This is the outer half of a toy robot's left forearm, posed by hand. Sizes are from the elbow axis and the forearm's split plane. The upper arm ends in a drum of 14.5 mm radius, about 5 mm to this side, with an 8.1 mm bore and a side pocket in which a 3.8 mm peg at 9.5 mm radius can swing 41° either way from straight up. A foam washer, 14.2 by 7.2 by 2 mm, must be squeezed against the drum by a third. The inner half has tubes for 2.3 mm screws at the elbow and 28 mm below, reaching 3.5 mm past the plane. The hand's ears, 9 mm apart, hinge 47 mm down on a 2.5 mm fore-and-aft pin; two rubber washers, 9.8 by 2 mm, must be gripped round it. The hand's notch, with flanks 4.4 mm from the pin, stops it at 25°. We build 30,000 a year.

Elbow cheek, forearm and half of the wrist lug are one ABS moulding with a 1.8 mm wall, drawn straight off its core.

At the elbow, a 7.6 mm hub turns in the drum's bore. Its 5 mm tip enters the inner half's tube and takes the screw; a second boss stands 28 mm below. The washer's seat lies 6.35 mm from the split plane, which leaves about 1.3 mm for 2 mm of foam. The hub is thicker than the washer's bore, so the washer stays on during assembly.

The stop peg is 3.8 mm thick and stands 41° forward of straight up, so the elbow runs from straight to 82° bent. Three ribs brace it, since a child will push against it.

The wrist lug is 8 mm wide between the ears. Its hollow is about 9.4 mm across, so the rubber washers are held tight when the halves close. A wedge below the pin lies flat on the hand's notch at 25°.

The model, in CadQuery:

```python
"""Left forearm outer."""

from math import acos, cos, radians, sin, tan
import cadquery as cq

PLAY = 0.2
PILOT_D = 1.8
BOSS_D, WELL_D = 5.0, 7.6
FOREARM = 47
ELBOW_RANGE = 82
WRIST_RANGE = 25
DRUM_R, DRUM_W = 14.5, 10
ELBOW_STOP_R, ELBOW_STOP_D = 9.5, 3.8
WASHER_SEAT = 6.35
FOREARM_BULGE = [(8.5, -3), (13, -21), (7.2, -41.5)]
FOREARM_SCREW = (0, -28)
WRIST_R, WRIST_W, WRIST_PIN_D = 6.5, 8, 2.5
WRIST_STOP = (7, 4.4)  # its width, and how far its flanks pass from the pin
CHEEK_X = DRUM_W / 2 + 0.35


def spun(axis, at, profile):
    """A profile of corners (r, h) or (r, h, radius), revolved about the axis through a point."""
    plane, home = {
        "x": ("ZX", (0, at[0], at[1])),
        "y": ("ZY", (at[0], 0, at[1])),
        "z": ("XZ", (at[0], at[1], 0)),
    }[axis]
    points = [cq.Vector(p[0], p[1]) for p in profile]
    outline = cq.Workplane(plane, origin=home).moveTo(points[0].x, points[0].y)
    for i in range(1, len(points)):
        p = points[i]
        r = profile[i][2] if len(profile[i]) > 2 else 0
        if not r:
            outline = outline.lineTo(p.x, p.y)
            continue
        a, b = (points[i - 1] - p).normalized(), (points[i + 1] - p).normalized()
        half = acos(a.dot(b)) / 2
        start, end = p + a * (r / tan(half)), p + b * (r / tan(half))
        middle = p + (a + b).normalized() * (r / sin(half) - r)
        outline = outline.lineTo(start.x, start.y).threePointArc((middle.x, middle.y), (end.x, end.y))
    return outline.close().revolve(360, (0, 0, 0), (0, 1, 0))


def post(axis, at, d, h0, h1, draft=0.6):
    """A round post or hole of diameter d at h0, narrowing toward h1 by the draft."""
    return spun(axis, at, [(0, h0), (d / 2, h0), (d / 2 - abs(h1 - h0) * tan(radians(draft)), h1), (0, h1)])


def beyond(h):
    """All that lies past h along the x axis."""
    return cq.Workplane("YZ", origin=(h, 0, 0)).rect(800, 800).extrude(400)


def boss(at, seat, length=30, d=BOSS_D):
    """A screw boss from its seat toward the wall that it stands on."""
    return post("x", at, d, seat, seat + length, -0.6)


def pilot(at, seat, depth=18):
    """The drafted hole for a tapping screw, with a lead-in."""
    r = PILOT_D / 2
    return spun("x", at, [(0, seat - 1), (1.2, seat - 1), (1.2, seat), (r, seat + 0.3), (r - depth * tan(radians(0.55)), seat + depth), (0, seat + depth)])


def wrist_lug(t=0.0):
    w, r = WRIST_W / 2 - t, WRIST_R - t
    return spun("y", (0, -FOREARM), [(0, -w - 0.15), (r, -w + 0.15, 0 if t else 1), (r, w - 0.15, 0 if t else 1), (0, w + 0.15)])


def forearm(t=0.0):
    """Muscle, elbow cheek and wrist lug; the origin is the elbow."""
    top, widest, end = FOREARM_BULGE
    muscle = (
        cq.Workplane("YZ")
        .moveTo(top[0] - t, top[1])
        .threePointArc((widest[0] - t, widest[1]), (end[0] - 0.7 * t, end[1] + t))
        .lineTo(0, end[1] + t - 0.4)
        .lineTo(0, top[1] + 0.5)
        .close()
        .revolve(360, (0, 0, 0), (0, 1, 0))
    )
    r = DRUM_R - t
    cheek = spun("x", (0, 0), [(0, 3), (r + 0.05, 3), (r, 9.2 - 0.8 * t, 3 - t), (7, 11.2 - t, 20), (0, 11.4 - t)])
    body = muscle.union(cheek).union(wrist_lug(t))
    if t:
        neck = post("z", (0, 0), WRIST_W - 2 * t - 0.8, -FOREARM + 2, end[1] + 4, 0)
        body = body.union(neck)
    return body


def drum_room():
    return post("x", (0, 0), 2 * (DRUM_R + 0.5), -CHEEK_X, CHEEK_X, 0)


def wrist_hole():
    return post("y", (0, -FOREARM), WRIST_PIN_D + PLAY, -5.5, 5.5, 0)


def wrist_stop():
    """A wedge on the lug, whose flank lies flat in the hand's notch at the end of the range."""
    (width, flank), end = WRIST_STOP, radians(WRIST_RANGE)
    corners = [((flank - r * sin(end)) / cos(end), -FOREARM - r) for r in (5.6, 9.4)]
    return (
        cq.Workplane("XZ")
        .polyline([*corners, (0, corners[1][1]), (0, corners[0][1])])
        .close()
        .extrude(width / 2, both=True)
    )


def rib(v, w, h):
    """A rib of w by h, centred at height v, that widens toward the wall."""
    length = 12 - CHEEK_X
    flare = 2 * length * tan(radians(0.5))
    return (
        cq.Workplane("YZ", origin=(CHEEK_X, 0, v))
        .rect(w, h)
        .workplane(offset=length)
        .rect(w + flare, h + flare)
        .loft(ruled=True)
    )


def elbow_stop():
    """A peg on three ribs."""
    return (
        post("x", (0, ELBOW_STOP_R), ELBOW_STOP_D, 3.2, 12, -0.6)
        .union(rib(ELBOW_STOP_R, 10, 1.4))
        .union(rib((ELBOW_STOP_R + DRUM_R) / 2, 1.4, DRUM_R - ELBOW_STOP_R))
        .rotate((0, 0, 0), (1, 0, 0), ELBOW_RANGE / 2)
    )


def forearm_half():
    half = forearm().intersect(beyond(0)).union(wrist_stop())
    half = half.cut(forearm(1.8)).cut(drum_room()).cut(wrist_hole())

    washer_seat = spun("x", (0, 0), [(5.3, WASHER_SEAT), (6.8, WASHER_SEAT), (6.9, 12), (5.2, 12)])
    hub = spun("x", (0, 0), [(0, 2.5), (BOSS_D / 2, 2.5), (BOSS_D / 2, 3.6), (WELL_D / 2, 3.6), (WELL_D / 2 + 0.1, 12), (0, 12)])

    # bosses and ribs, ended inside the wall that they run into
    outside = beyond(3).cut(forearm(1.1))
    for feature in (washer_seat, elbow_stop(), hub, boss(FOREARM_SCREW, 2.5)):
        half = half.union(feature.cut(outside))

    return half.cut(pilot((0, 0), 2.5, 7.7)).cut(pilot(FOREARM_SCREW, 2.5, 8.6))


result = forearm_half()
```
